Job: hold a small motor on the side of a paddle boat, just above the water, and keep splashes off it. z = 0 is the flat rail it bolts to, z runs outboard on the motor's axis, and y is up.

The motor is 20 wide with flats 15 apart, 25 long, its rear face at z = 6. Behind that stand a boss 10 across and 2 long and then 1.5 of turning shaft. Solder tabs rise to y = 9.4 at z = 9.5. Their two wires, 1.4 over soft silicone, leave at y = 8.4, 2.8 apart, through a notch in the rail's top edge.

Three M2 thread-forming screws stand 5 out of the rail at (x, y) = (±11, 3) and (0, -9.5). A cap, 24 x 20 with flats top and bottom, enters 9.5 from the mouth at z = 21, with a 1.5 O-ring at z = 14.4 in a groove 1 deep. Two M2.5 set screws from below, at x = ±3, z = 18, must hold it against a 100 N pull.

Stall torque is 1.5 mN m. We print rigid filament only and need 100 a year.

Everything here but the cap screws' two pilots is a pocket along one axis, so I print it solid in PETG, standing on its back wall. The pockets then come out upright and the rail face flat.

The outside is 28 x 24 x 21 mm. The cap's seat has 0.1 play a side, which makes the O-ring's gland 1.1 and squeezes the cord 27%. The motor's pocket follows its flats, and these take the torque. Six tapered ribs stand 0.04 into the motor at their feet, so it goes in freely and ends up tight.

Behind the motor, a 10.4 mm hole 4.5 deep takes the boss and leaves 1 mm beyond the turning shaft, with 1.5 mm of wall behind it.

The wire holes are drilled 1.25, under the 1.4 insulation, so they grip and seal; a funnel inside helps with threading. The screws' pilots are blind. The cap screws' 2.1 pilots lie between the O-ring and the mouth, so they open no way in for water.

CAD program (build123d, mm):

```python
"""Motor housing."""

from build123d import *

SLIP = 0.2  # play a side round the motor's rear boss
ON_BASE = (Align.CENTER, Align.CENTER, Align.MIN)
MOTOR_W = 20
MOTOR_H = 15
TAIL_D = 10
POD_W, POD_H, POD_L, POD_R = 28, 24, 21, 4
CAP_W = 24
CAP_H = 20
CAP_R = 2.5
CAP_SPIGOT, CAP_PLAY, CAP_END_GAP = 9.5, 0.1, 0.3
CAP_SCREW_L = 3
CAP_SCREW_X = 3
CAP_SCREW_Z = 18
CAP_SCREW_PILOT = 2.1
MOTOR_PLAY, GRIP_RIB, GRIP_RIB_R, GRIP_RIB_L, GRIP_RIB_X = 0.1, 0.14, 0.7, 4.5, 5.4  # a side; tapered ribs take up the play at the motor's rear end
POD_BACK, POD_SKIN = 6, 2
TAIL_POCKET_L = 4.5  # takes the motor's rear boss, and lets the shaft's back end run free
POD_SCREWS = [(-11, 3), (11, 3), (0, -9.5)]
POD_PILOT = 1.7
POD_PILOT_L = 5.6
WIRE_RISE = 8.4
WIRE_HOLE_D, WIRE_HOLE_PITCH = 1.25, 2.8  # grips and seals the silicone insulation


def double_d(width, height, corner):
    """A circle with two flats: the section of the motor and of what holds it."""
    with BuildSketch(mode=Mode.PRIVATE) as outline:
        Circle(width / 2)
        Rectangle(2 * width, height, mode=Mode.INTERSECT)
        fillet([v for v in outline.vertices() if abs(v.Y) > 1], corner)
    return outline.sketch


def rim(part, z):
    """The edges of a part that lie in the plane at height z."""
    return part.edges().filter_by(Plane.XY).filter_by_position(Axis.Z, z - 0.01, z + 0.01)


def cap_section(offset=0.0):
    return double_d(CAP_W + 2 * offset, CAP_H + 2 * offset, CAP_R + offset)


def motor_pocket():
    return double_d(MOTOR_W + 2 * MOTOR_PLAY, MOTOR_H + 2 * MOTOR_PLAY, 1)


def grip_ribs():
    """Where the ribs' axes stand in the wall of the motor's pocket: two along each flat and one on each round side."""
    sunk = MOTOR_PLAY + GRIP_RIB_R - GRIP_RIB
    return [(x, side * (MOTOR_H / 2 + sunk)) for side in (-1, 1) for x in (-GRIP_RIB_X, GRIP_RIB_X)] + [(side * (MOTOR_W / 2 + sunk), 0) for side in (-1, 1)]


def cap_screws(y, z):
    """The cap screws' axes at that height and station, looking down."""
    return [Plane((x, y, z), x_dir=(1, 0, 0), z_dir=(0, -1, 0)) for x in (-CAP_SCREW_X, CAP_SCREW_X)]


with BuildPart() as pod:
    extrude(double_d(POD_W, POD_H, POD_R), POD_L)
    chamfer(rim(pod, POD_L), 0.6)
    extrude(Plane.XY.offset(POD_BACK) * motor_pocket(), POD_L, mode=Mode.SUBTRACT)
    extrude(Plane.XY.offset(POD_L - CAP_SPIGOT - CAP_END_GAP) * cap_section(CAP_PLAY), POD_L, mode=Mode.SUBTRACT)
    chamfer(pod.faces().sort_by(Axis.Z)[-1].inner_wires()[0].edges(), 0.5)
    with Locations(*[(x, y, POD_BACK) for x, y in grip_ribs()]):
        Cone(GRIP_RIB_R, GRIP_RIB_R - 1.5 * GRIP_RIB, GRIP_RIB_L, align=ON_BASE)
    with Locations((0, 0, POD_BACK)):
        Hole(TAIL_D / 2 + SLIP, TAIL_POCKET_L)
    # Room for the solder tabs, and the way out for their wires, with a funnel to thread them
    with BuildSketch(Plane.XY.offset(POD_SKIN)):
        with Locations((0, WIRE_RISE)):
            RectangleRounded(9, 2.8, 0.6)
    extrude(amount=POD_L - CAP_SPIGOT - POD_SKIN, mode=Mode.SUBTRACT)
    with Locations(*[(side * WIRE_HOLE_PITCH / 2, WIRE_RISE, POD_SKIN) for side in (-1, 1)]):
        CounterSinkHole(WIRE_HOLE_D / 2, WIRE_HOLE_D / 2 + 0.5, POD_SKIN, 90)
    with Locations(*POD_SCREWS):
        Cylinder(POD_PILOT / 2, POD_PILOT_L, align=ON_BASE, mode=Mode.SUBTRACT)
    # Pilots for the two set screws that lock the cap in
    with Locations(*cap_screws(-POD_H / 2, CAP_SCREW_Z)):
        Hole(CAP_SCREW_PILOT / 2, CAP_SCREW_L)

result = pod.part
```
